A floor robot weighing 3.2 N with its load runs on four wheels, and each needs a tyre that grips smooth, dusty floors and stays on without glue. The wheel's rim is 19 mm across and 7 mm wide, with a ridge 0.4 mm high and about 2 mm wide round its middle. The tread must run at a radius of 12 mm; the roof above is 13 mm from the axle. On the driven pair, whose middle is 13.5 mm from a swivel axis, nothing may pass a wall 22 mm from that axis. Their axle slips at 11 mN m, and 800,000 tyres are used a year.

Grip and a stretch fit both call for a soft material, so the tyre is moulded in TPE and stripped off its core over the small groove. The bore is 18.5 mm, and the 19 mm rim stretches it by 0.5 / 18.5 = 2.7 %. That tension and a groove round the rim's ridge hold it without glue.

As moulded, the tyre is 23.6 mm across and 7 mm wide. Its outer corners are rounded by 1.5 mm, which on the rim brings them to about 20.2 mm from the swivel axis, well inside the 22 mm wall.

The tread reaches its radius of 12 mm only on the rim. TPE keeps its volume when it is stretched, so a tyre moulded 24 mm across would grow to √(12² + 9.5² − 9.25²) = 12.2 mm, and the robot would stand 0.2 mm too high. From 23.6 mm across, the outside grows to √(11.8² + 9.5² − 9.25²) = 12.0 mm.

On each side of the tread, 24 grooves 0.9 mm wide and 0.5 deep give dust somewhere to go. They stop 0.6 mm short of the middle, so an unbroken band 1.2 mm wide always touches the floor and the wheel rolls evenly. The mould parts in the middle of this band.

The part in CadQuery (millimetres):

```python
"""Tyre."""

import cadquery as cq

TYRE_STRETCH = 0.5  # on the diameter
TYRE_GROWTH = 0.4  # on the tread's diameter, when the tyre is stretched over the rim
WHEEL_D = 24
WHEEL_W = 7
RIM_D = 19
TREADS = 24


def tyre_seat():
    """The rim's outside from one side to the other, with the ridge that keeps the tyre on."""
    r, w = RIM_D / 2, WHEEL_W / 2
    return [(r - 0.05, -w), (r, -1.2), (r + 0.4, -0.7), (r + 0.42, 0), (r + 0.4, 0.7), (r, 1.2), (r - 0.05, w)]


def make_tyre():
    r, w = (WHEEL_D - TYRE_GROWTH) / 2, WHEEL_W / 2  # as moulded
    seat = [(radius - TYRE_STRETCH / 2, z) for radius, z in tyre_seat()]
    tyre = (
        cq.Workplane("XZ")
        .polyline(seat)
        .lineTo(r - 1.5, w)
        .tangentArcPoint((r, w - 1.5), relative=False)
        .lineTo(r, -w + 1.5)
        .tangentArcPoint((r - 1.5, -w), relative=False)
        .close()
        .revolve(360, (0, 0, 0), (0, 1, 0))
    )
    for z0 in (0.6, -w):
        grooves = (
            cq.Workplane("XY", origin=(0, 0, z0))
            .polarArray(r + 0.25, 180 / TREADS, 360, TREADS)
            .rect(1.5, 0.9)
            .extrude(w - 0.6)
        )
        tyre = tyre.cut(grooves)
    return tyre


result = make_tyre()
```
